- Link between a robot's shoulder and elbow. Both joints are on the same side, with parallel axes 1,150 mm apart and output faces in one plane.
- Shoulder output: 240 mm diameter, twelve M16 threads on 180. Elbow output: 190 mm, twelve M12 on 140.
- Peak torque 9 kN m at the shoulder, 3.2 kN m at the elbow. Static moment 2.7 kN m at the shoulder.
- Two stop posts on each neighbour, which this link meets on its side toward the other joint. Shoulder: 50 mm thick, 176 mm from the axis, 23° past either end of the swing, ending 45 mm short of the output plane, push 51 kN. Elbow: 40 mm thick, 150 mm from the axis, 18° past, ending 25 mm short, 21 kN.
- A wire conduit, up to 40 mm thick, passes from joint to joint, protected. It has a clamp near each joint, with two M6 screws 64 mm apart. Paint hoses run along the outside, in three clips with M6 studs. The spray gun is earthed through this part: one earth wire comes in and one goes on, each on an M8 screw.
- Reducers are greased through this part.
- Paint booth; stiffness matters more than mass. 40 a year.

Stiffness and two precise faces call for a closed box, so I cast it in ductile iron with 9 mm walls. It is 120 mm deep, and narrows from 284 mm at the shoulder to 192 mm before the elbow, as the moment falls.

Each hub is hollowed from outside into a scoop with a 38 mm floor. The screws go in there with 28 mm of iron under their heads. Twelve M16 at 80 kN preload and 0.15 friction hold 13 kN m, above the 9 kN m peak. The conduit enters one scoop, runs through a 68 mm way in the box and leaves by the other.

The outputs sit in bored recesses 6 mm deep. Lugs reach 70 and 55 mm past the plane to meet the posts, and the shoulder's lug is 80 mm long in the direction of the push. Three 50 mm holes on the joints' side support the core and let the sand out. A threaded port in each hub leads grease to its reducer.

The model, in build123d:

```python
"""Upper arm. The origin is on the shoulder's axis (J2), in the plane of the output faces; x runs to the elbow's axis (J3), z away from the joints."""

import math
from bisect import bisect
from collections import namedtuple
from itertools import accumulate
from build123d import *

UPPER = 1150  # J2 to J3
LEAD = 0.5  # lead-in chamfer
DRILL_POINT = 0.3  # length of a drill's cone, in diameters
DRAFT = 1.5
PITCH = {3: 0.5, 4: 0.7, 5: 0.8, 6: 1, 8: 1.25, 10: 1.5, 12: 1.75, 16: 2, 20: 2.5, 50: 1.5}  # ISO 261
CLEAR = {3: 3.4, 4: 4.5, 5: 5.5, 6: 6.6, 8: 9, 10: 11, 12: 13.5, 16: 17.5, 20: 22}  # ISO 273
SUNK_HEAD = 2.24
SUNK = 0.3
Turned = namedtuple("Turned", "outer inner", defaults=[()])  # (diameter, z) along the outside and along the bore
Holes = namedtuple("Holes", "kind face spots d depth through fine drilled", defaults=[False, None, None])  # kind: drill, tap, ream, flat or countersink; fine: its pitch


def steps(z, *runs):
    """(diameter, z) corners of a stepped shaft or bore that starts at z; each run is a diameter and where it ends."""
    ends = [z, *(end for _, end in runs)]
    return [(d, at) for (d, _), a, b in zip(runs, ends, ends[1:]) for at in (a, b)]


def polar(radius, *angles):
    return [(radius * math.cos(math.radians(a)), radius * math.sin(math.radians(a))) for a in angles]


def circle_of(count, pcd, first=0):
    return polar(pcd / 2, *(first + 360 * k / count for k in range(count)))


def grid(xs, ys):
    return [(x, y) for x in xs for y in ys]


def facing(way, x=0, y=0, z=0):
    """The plane through a point that looks along +X, -X, +Y, -Y, +Z or -Z."""
    normal = [(way[1] == axis) * (1 if way[0] == "+" else -1) for axis in "XYZ"]
    return Plane((x, y, z), (0, 1, 0) if way[1] == "X" else (1, 0, 0), normal)


def oblong(x0, x1, y0, y1, radius):
    return [(x0, y0, radius), (x1, y0, radius), (x1, y1, radius), (x0, y1, radius)]


def rounded_face(corners, inset=0, plane=Plane.XY):
    """A convex outline of (x, y, corner radius), counter-clockwise, drawn in by inset."""
    points, edges = [Vector(x, y) for x, y, _ in corners], []
    for k, (_, _, radius) in enumerate(corners):
        come, go = (points[k] - points[k - 1]).normalized(), (points[(k + 1) % len(points)] - points[k]).normalized()
        first, last = Vector(come.Y, -come.X), Vector(go.Y, -go.X)
        middle = (first + last).normalized()
        centre = points[k] - middle * (radius / middle.dot(first))
        edges.append(Edge.make_three_point_arc(*(centre + way * (radius - inset) for way in (first, middle, last))))
    lines = [Edge.make_line(a @ 1, b @ 0) for a, b in zip(edges, edges[1:] + edges[:1])]
    return plane * Face(Wire([edge for pair in zip(edges, lines) for edge in pair]))


CENTRE = [(0, 0)]
PLUG_D, PLUG_PITCH, PLUG_L = 10, 1, 8  # DIN 906
ZERO_D, ZERO_DEPTH = 5, 8


def pitch_of(holes):
    return holes.fine or PITCH[holes.d]


def grease_port(face, length, spots=CENTRE):
    """A way into a gear room, threaded for a plug or a nipple. Each room has two, one here and one in the neighbour: grease is pumped in at one until it shows at the other."""
    return Holes("tap", face, spots, PLUG_D, PLUG_L + 4, fine=PLUG_PITCH, drilled=length)


def zero_hole(face):
    """Each joint has one in either link. A two-pin gauge enters both only at the joint's zero, where the encoder is mastered."""
    return Holes("ream", face, CENTRE, ZERO_D, ZERO_DEPTH, drilled=ZERO_DEPTH)


Reducer = namedtuple("Reducer", "od flange pilot depth out_d out_z bore screw spots out_screw out_spots ratio")
J2_UNIT = Reducer(295, 60, 250, 45, 240, 95, 56, 12, circle_of(16, 273, 11.25), 16, circle_of(12, 180, 15), 162)
J3_UNIT = Reducer(238, 45, 196, 30, 190, 75, 56, 10, circle_of(12, 216, 15), 12, circle_of(12, 140, 15), 141)
Holder = namedtuple("Holder", "bore side thick screws screw_l")
HOLDER_35, HOLDER_40, HOLDER_44 = (Holder(bore, 80, 30, 64, 90) for bore in (35, 40, 44))
RECESS = 6
J2_STOP_AT = 176
J3_STOP_AT = 150
ARM_PARTING, ARM_WALL, SCOOP_FLOOR = 40, 9, 38
ARM_ROWS = [(x, -half, half, 10, 130, (5, 6), ARM_PARTING) for x, half in ((-142, 142), (30, 142), (200, 128), (450, 108), (800, 96), (1000, 104), (1130, 112), (1262, 112))]
ARM_ROOM = [(x, -half, half, 10, 130, (5, 6), ARM_PARTING) for x, half in ((222, 124), (450, 108), (800, 96), (948, 100))]
ARM_SLOPES = [((-160, 52), (20, 108), (230, 132)), ((930, 132), (1110, 104), (1280, 46))]  # arcs that thin both ends
SCOOPS = [((0, 112), (135, 80)), ((UPPER, 88), (UPPER - 125, 70))]  # each spans two circles: x and radius
ARM_PADS = [(0, 262, J2_UNIT), (UPPER, 210, J3_UNIT)]
ARM_LUGS, LUG_D = [(J2_STOP_AT, 70, 80), (UPPER - J3_STOP_AT, 55, 46)], 44  # x, height, length across the arm
CLAMP_SWING = 20  # both clamps point into their conduits' loops
ARM_CLAMPS = {"shoulder clamp": facing("+Z", 155, -12, SCOOP_FLOOR).rotated((0, 0, CLAMP_SWING)), "elbow clamp": facing("+Z", 1040, 14, 60).rotated((0, -30, 0)).rotated((0, 0, CLAMP_SWING))}
ARM_CLIPS, CORE_HOLES, CORE_HOLE_D, CORE_PAD, TUNNEL_D = (300, 580, 860), (370, 590, 810), 50, 5, 68  # cable way
ARM_EARTHS = grid((390, 770), (28,))
ARM_HOLES = {
    "J2": Holes("drill", facing("-Z"), J2_UNIT.out_spots, CLEAR[16], SCOOP_FLOOR, True),
    "J3": Holes("drill", facing("-Z", UPPER), J3_UNIT.out_spots, CLEAR[12], SCOOP_FLOOR, True),
    "J2 seats": Holes("flat", facing("+Z", z=SCOOP_FLOOR), J2_UNIT.out_spots, 26, 10),
    "J3 seats": Holes("flat", facing("+Z", UPPER, 0, SCOOP_FLOOR), J3_UNIT.out_spots, 20, 10),
    "grease": grease_port(facing("+Z", z=SCOOP_FLOOR), SCOOP_FLOOR + 1, [(0, 0), (UPPER, 0)]),
    "J2 zero": zero_hole(facing("-Y", 0, -ARM_PADS[0][1] / 2, 4)),
    "J3 zero": zero_hole(facing("+Y", UPPER, ARM_PADS[1][1] / 2, 4)),
    **{name: Holes("tap", face, grid((0,), (-HOLDER_40.screws / 2, HOLDER_40.screws / 2)), 6, 13) for name, face in ARM_CLAMPS.items()},
    "clip seats": Holes("flat", facing("+Z", z=131), grid(ARM_CLIPS, (0,)) + ARM_EARTHS, 20, 2),
    "earth": Holes("tap", facing("+Z", z=129), ARM_EARTHS, 8, 10, True),
    "clips": Holes("tap", facing("+Z", z=129), grid(ARM_CLIPS, (0,)), 6, 10, True)}


def cross_section(x, y0, y1, z0, z1, n, mid, slope, side):
    """The outline across X at x: y0 to y1 wide at height mid, z0 to z1 high. n: 2 an ellipse, 3 full, 6 nearly square; (above, below) if they differ. Both halves lean in from mid by slope, the draft."""
    y, half, edges = (y0 + y1) / 2, (y1 - y0) / 2, []
    for high, power in zip((z1 - mid, z0 - mid), n if isinstance(n, tuple) else (n, n)):
        if abs(high) < 1e-6:
            edges.append(Edge.make_line((x, y1, mid), (x, y0, mid)))
            continue
        lean = min(slope * abs(high), 0.6 * half)
        turns = [k * math.pi / 400 for k in range(401)]
        rise = [abs(math.sin(t)) ** (2 / power) if 0 < k < 400 else 0 for k, t in enumerate(turns)]
        fine = [Vector(x, y + (half - lean * r) * math.copysign(abs(math.cos(t)) ** (2 / power), math.cos(t)), mid + high * r) for t, r in zip(turns, rise)]
        run = [0, *accumulate((b - a).length for a, b in zip(fine, fine[1:]))]
        spots = [(bisect(run, s := run[-1] * k / 12) - 1, s) for k in range(1, 12)]
        points = [fine[0], *(fine[i] + (fine[i + 1] - fine[i]) * ((s - run[i]) / (run[i + 1] - run[i])) for i, s in spots), fine[-1]]
        ways = [Vector(0, -lean, way * high).normalized() * (run[-1] / 12) for way in (1, -1)]
        edges.append(Edge.make_spline(points, ways, parameters=list(range(13)), scale=False))
    return Wire([edges[side < 0], Edge.make_line((x, y0, mid), (x, y1, mid))] if side else edges)


def rounded(s, depth, how):
    """Rows that close the end s over depth: a "dome", a barrel about "y" or "z" (which narrows at its tip, for draft), or "flat" with an edge of that radius."""
    x, y0, y1, z0, z1, n, mid = s
    y, out = (y0 + y1) / 2, []
    for f in (0.12, 0.2, 0.3, 0.4, 0.5, 0.6, 0.7, 0.8, 0.87, 0.93, 0.97, 0.99, 1):
        fy, fz = {"dome": (f, f), "y": (1, f), "z": (f, 1 - (1 - f) ** 4 * 1.3), "flat": (1, 1)}[how]
        edge = abs(depth) * (1 - f) * (how == "flat")
        out.append((x + depth * (1 - math.sqrt(1 - f * f)), y + (y0 - y) * fy + edge, y + (y1 - y) * fy - edge, mid + (z0 - mid) * fz + edge, mid + (z1 - mid) * fz - edge, n, mid))
    return out


def even(rows):
    """Rows at even steps, on curves that pass through the given ones and never overshoot them: a loft through uneven sections bulges."""
    flat = [(*r[:5], *(r[5] if isinstance(r[5], tuple) else (r[5], r[5])), r[6]) for r in rows]
    steps = [math.hypot(b[0] - a[0], max(abs(v - u) for u, v in zip(a[1:5], b[1:5]))) for a, b in zip(flat, flat[1:])]
    rates = [[(v - u) / h for u, v in zip(a, b)] for a, b, h in zip(flat, flat[1:], steps)]
    slopes = [rates[0], *([2 * p * q / (p + q) if p * q > 0 else 0 for p, q in zip(a, b)] for a, b in zip(rates, rates[1:])), rates[-1]]
    out, count = [], min(max(round(sum(steps) / 15), 20), 40)
    for i in range(count):
        s, k = i * sum(steps) / (count - 1), 0
        while k < len(steps) - 1 and s > steps[k]:
            s, k = s - steps[k], k + 1
        t, h = s / steps[k], steps[k]
        r = [(1 + 2 * t) * (1 - t) ** 2 * a + t * (1 - t) ** 2 * h * p + t * t * (3 - 2 * t) * b + t * t * (t - 1) * h * q for a, b, p, q in zip(flat[k], flat[k + 1], slopes[k], slopes[k + 1])]
        out.append((*r[:5], (r[5], r[6]), r[7]))
    return out


def laid(rows, wall, start, end, past):
    rows = [(*r[:5], r[5] if len(r) > 5 else 2.5, r[6] if len(r) > 6 else (r[3] + r[4]) / 2) for r in rows]
    if wall:
        slope = lambda k, i: (rows[min(k + 1, len(rows) - 1)][i] - rows[max(k - 1, 0)][i]) / (rows[min(k + 1, len(rows) - 1)][0] - rows[max(k - 1, 0)][0])
        rows = [(r[0], *(r[i] + wall * math.hypot(1, slope(k, i)) * (1 if i % 2 else -1) for i in range(1, 5)), *r[5:]) for k, r in enumerate(rows)]
    for way, how in ((1, start), (-1, end)):
        first, rest = (rows[0], rows[1:]) if way > 0 else (rows[-1], rows[-2::-1])
        first = (first[0] + way * (wall if how else -past * bool(wall)), *first[1:])
        rows = ((rounded(first, way * max(how[0] - wall, 1), how[1]) if how else [first]) + rest)[::way]
    return even(rows)


def body(rows, wall=0.0, start=None, end=None, side=0, past=1.0, draft=1.5, at=Plane.XY):
    """A smooth solid along X through rows (x, y0, y1, z0, z1, n, mid); n and mid may be left off; mid = z0 (a flat bottom) is for solid bodies with square or dome ends only.
    start, end: (depth, "dome", "y", "z" or "flat") closes that end inside the first or last x, round or with an edge radius, and the next row lies further in than depth; None cuts it square and leaves it open.
    With wall: the room inside, which runs past an open end. side: 1 or -1 gives only what lies above or below mid; a room then reaches 1 past it, so that a half shell is the one less the other. at: where X, Y and Z lie."""
    rows = [(*r[:6], r[6] - side * bool(wall)) for r in laid(rows, wall, start, end, past)]
    near = [(rows[max(k - 1, 0)], rows[min(k + 1, len(rows) - 1)]) for k in range(len(rows))]
    steep = [min(math.hypot(1, max(abs(b[1] - a[1]), abs(b[2] - a[2])) / (b[0] - a[0])), 4) for a, b in near]
    return Solid.make_loft([at * cross_section(*r, math.tan(math.radians(draft)) * s, side) for r, s in zip(rows, steep)])


def led_in(shape):
    """The outside and the bore of a turned piece, with a lead-in chamfer on each square outer corner."""
    def broken(line, way):
        line, out = [(line[0][0] - way * 9, line[0][1]), *line, (line[-1][0] - way * 9, line[-1][1])], []
        for (d0, z0), (d, z), (d1, z1) in zip(line, line[1:], line[2:]):
            if way < 0 and d <= 16 and line[0][1] < z < line[-1][1]:  # a drilled way between two seats
                out.append((d, z))
            elif z0 == z and d1 == d and way * (d - d0) > 3 * LEAD:
                out += [(d - 2 * way * LEAD, z), (d, z + LEAD)]
            elif z1 == z and d0 == d and way * (d - d1) > 3 * LEAD:
                out += [(d, z - LEAD), (d - 2 * way * LEAD, z)]
            else:
                out.append((d, z))
        return out
    return Turned(broken(shape.outer, 1), broken(shape.inner, -1) if shape.inner else ())


def half_section(shape, plane=Plane.XY, lead=True):
    """Half the section of a round piece about the plane's normal."""
    outer, inner = led_in(shape) if lead else shape
    inner = inner or [(0, outer[0][1]), (0, outer[-1][1])]
    return Face(Wire.make_polygon([plane.from_local_coords((d / 2, 0, z)) for d, z in (*outer, *inner[::-1])]))


def turn(shape, plane=Plane.XY, mode=Mode.ADD, lead=True):
    revolve(half_section(shape, plane, lead), Axis(plane.origin, plane.z_dir), mode=mode)


def boss(plane, d, z0, z1, draft=0, mode=Mode.ADD):
    """A round boss from z0 to z1 on the plane's normal; d holds at z1, and it widens toward z0 by its draft."""
    turn(Turned([(d + 2 * abs(z1 - z0) * math.tan(math.radians(draft)), z0), (d, z1)]), plane, mode, lead=False)


def seat(plane, *runs):
    """A stepped bore under a face, with a lead-in; each run is a diameter and its depth."""
    line = steps(0, *((d, -depth) for d, depth in runs))
    mouth = line[0][0]
    turn(Turned([(mouth + 2 * LEAD, 1), (mouth + 2 * LEAD, 0), (mouth, -LEAD), *line[1:]]), plane, Mode.SUBTRACT, lead=False)


def drilled_depth(holes):
    """How deep the drill's full diameter goes: past a blind thread or reamed length."""
    past = 3 * pitch_of(holes) if holes.kind == "tap" else 2 * (holes.kind == "ream")
    return holes.drilled or holes.depth + past * (not holes.through)


def sunk_mouth(d):
    return SUNK_HEAD * d + 2 * SUNK


def sink(groups):
    """Cuts groups of holes into the piece in work."""
    for holes in groups.values() if isinstance(groups, dict) else groups:
        line = steps(0.5, (holes.d, -holes.depth - 0.5 * holes.through))
        if holes.kind == "countersink":
            mouth, way_in = sunk_mouth(holes.d), CLEAR[holes.d]
            line = [(mouth + 1, 0.5), *steps((way_in - mouth) / 2, (way_in, line[-1][1]))]
        if holes.kind == "drill" and not holes.through:
            line.append((0, -holes.depth - DRILL_POINT * holes.d))
        if drilled_depth(holes) > holes.depth:
            line += steps(-holes.depth, (holes.d - (pitch_of(holes) if holes.kind == "tap" else 0.2), -drilled_depth(holes)))
        cutter = Solid.revolve(half_section(Turned(line), lead=False), 360, Axis.Z)
        add([holes.face.location * Pos(x, y) * cutter for x, y in holes.spots], mode=Mode.SUBTRACT)


def drafted(corners, plane, height, draft=DRAFT, inset=0):
    """That outline, raised along the plane's normal (or against it) with draft."""
    lean = abs(height) * math.tan(math.radians(draft))
    return Solid.make_loft([rounded_face(corners, inset, plane).outer_wire(), rounded_face(corners, inset + lean, plane.offset(height)).outer_wire()], ruled=True)


def scoop(circles, z0, z1):
    """The drafted hollow round a hub's screws."""
    def outline(z):
        grow = (z - SCOOP_FLOOR) * math.tan(math.radians(3))
        (xa, ra), (xb, rb) = circles
        way = math.copysign(1, xb - xa)
        cos = (ra - rb) / (xb - xa)
        sin = math.sqrt(1 - cos * cos)
        a, b = ([(x + (r + grow) * cos, side * (r + grow) * sin, z) for side in (1, -1)] for x, r in circles)
        return Wire([Edge.make_three_point_arc(a[0], (xa - way * (ra + grow), 0, z), a[1]), Edge.make_line(a[1], b[1]),
                     Edge.make_three_point_arc(b[1], (xb + way * (rb + grow), 0, z), b[0]), Edge.make_line(b[0], a[0])])
    return Solid.make_loft([outline(z0), outline(z1)], ruled=True)


def arm_skin(stock=0):
    with BuildPart() as skin:
        add(body(ARM_ROWS, start=(ARM_ROWS[0][2], "z"), end=(ARM_ROWS[-1][2], "z")))
        with BuildSketch(Plane.XZ):
            for first, middle, last in ARM_SLOPES:
                with BuildLine():
                    ThreePointArc(first, middle, last)
                    Polyline(last, (last[0], 160), (first[0], 160), first)
                make_face()
        extrude(amount=200, both=True, mode=Mode.SUBTRACT)
        for x, d, _ in ARM_PADS:
            boss(facing("-Z", x), d - stock / 20, 4 - ARM_PARTING, RECESS + stock, DRAFT)
        for x, height, length in ARM_LUGS:  # meet the stop posts
            add(drafted(oblong(-LUG_D / 2, LUG_D / 2, -length / 2, length / 2, LUG_D / 2 - 1), facing("+Z", x, 0, -height), height + 16, -2))
        for x in CORE_HOLES:
            boss(facing("-Z", x), CORE_HOLE_D + 22, -16, -CORE_PAD, 10)
    return skin.part


def arm_room():
    with BuildPart() as room:
        add(body(ARM_ROOM, ARM_WALL, start=(25, "flat"), end=(25, "flat")))
        boss(facing("+X", z=SCOOP_FLOOR + HOLDER_40.side / 2), TUNNEL_D, *(inner[0] for _, inner in SCOOPS))
        for circles in SCOOPS:
            add(scoop(circles, SCOOP_FLOOR, 140))
        ramp = oblong(-HOLDER_40.thick / 2 - 2, HOLDER_40.thick / 2 + 2, -HOLDER_40.side / 2 - 2, HOLDER_40.side / 2 + 2, 4)  # aims the conduit out of the scoop
        extrude(rounded_face(ramp, 0, ARM_CLAMPS["elbow clamp"]), SCOOP_FLOOR, dir=(0, 0, -1), mode=Mode.SUBTRACT)
    return room.part


with BuildPart() as arm:
    add(arm_skin())
    add(arm_room(), mode=Mode.SUBTRACT)
    for x, _, unit in ARM_PADS:
        seat(facing("-Z", x, 0, -RECESS), (unit.out_d, RECESS))
    for x in CORE_HOLES:
        seat(facing("-Z", x, 0, CORE_PAD), (CORE_HOLE_D, 20))
    sink(ARM_HOLES)

result = arm.part
```
